A roller spreads each layer of powder in the printer. It hangs under a moving beam, and this part carries one of its ends.

Heights are from the deck, over which everything slides. The roller's axis is at 11 mm; the roller is 21.4 mm thick and runs 0.3 mm above the deck. Its journal turns in a flanged bronze bush, 12.04 mm outside, with 6 mm of barrel behind the flange. The beam's underside is at 30 mm, and the beam is 28 mm wide and 8 mm thick. Shims of 1 mm go under it, to be peeled until the roller is level. Two M4 × 16 countersunk screws come down through the beam, 16 mm apart along the travel.

Across the travel, the bush's flange seats 98 mm from the bed's middle, and a fence stands at 107 mm.

If the roller jams at one end, the drive's full 160 N acts on this part at the axis. The oven is at about 175 °C, dry and dusty. 3,000 a year.

The bush's bore and the top face set the roller's height, so both are machined. The cheek is a block milled from 6061 and left bare: 28 mm along the travel, 8 mm thick and 28 mm high.

- **Height:** from 1 to 29 mm above the deck. The top leaves room for the shim, and the foot stays 1 mm off the deck.
- **Thickness:** 8 mm from the flange's seat at 98 mm ends at 106 mm, 1 mm short of the fence. It holds the bush's full 6 mm.
- **Bore:** 12 mm, reamed, a press fit of 0.04 mm. Heated by 150 K, aluminium outgrows bronze by 12 × 5.5e-6 × 150 = 0.01 mm, so a press of 0.04 mm stays tight. But the bush is made to s7, 12.028 to 12.046 mm, and a hole reamed to H7 may measure 12.018 mm: that pair starts with only 0.01 mm, and the heat takes all of it. So the bush also gets retaining compound for 230 °C.
- **Threads:** two M4 holes, 10 mm deep, of which the screws use 7 mm. A jam gives 160 N × 18 mm = 2.9 N m at the joint, or 180 N a screw over the 16 mm pitch.

The part in FreeCAD (millimetres):

```python
"""Roller cheek. x runs along the travel, and z is the height over the deck; y is measured from the cheek's own middle, 102 mm from the bed's."""

import FreeCAD as App
import Part
from FreeCAD import Vector

BUSH_D = 12
ROLLER_Z = 11
CHEEK_T = 8
ROLLER_SHIM_T = 1
CHEEK_PITCH = 16
BEAM_W, BEAM_Z = 28, (30, 38)
Y, Z = Vector(0, 1, 0), Vector(0, 0, 1)
ALL = (-1200, 1200)  # right through
PLATE_SCREW_D, PLATE_SCREW_LENGTH = 4, 16


def about(middle, width):
    return middle - width / 2, middle + width / 2


cheek = Part.makeBox(BEAM_W, CHEEK_T, BEAM_Z[0] - ROLLER_SHIM_T - 1, Vector(-BEAM_W / 2, -CHEEK_T / 2, 1))
bore = Part.makeCylinder(BUSH_D / 2, ALL[1] - ALL[0], Vector(0, ALL[0], ROLLER_Z), Y)

depth = PLATE_SCREW_LENGTH + 3
holes = [
    Part.makeCylinder(PLATE_SCREW_D / 2, depth, Vector(x, 0, BEAM_Z[1] - depth), Z)
    for x in about(0, CHEEK_PITCH)
]

result = cheek.cut([bore] + holes)
Part.show(result)
```
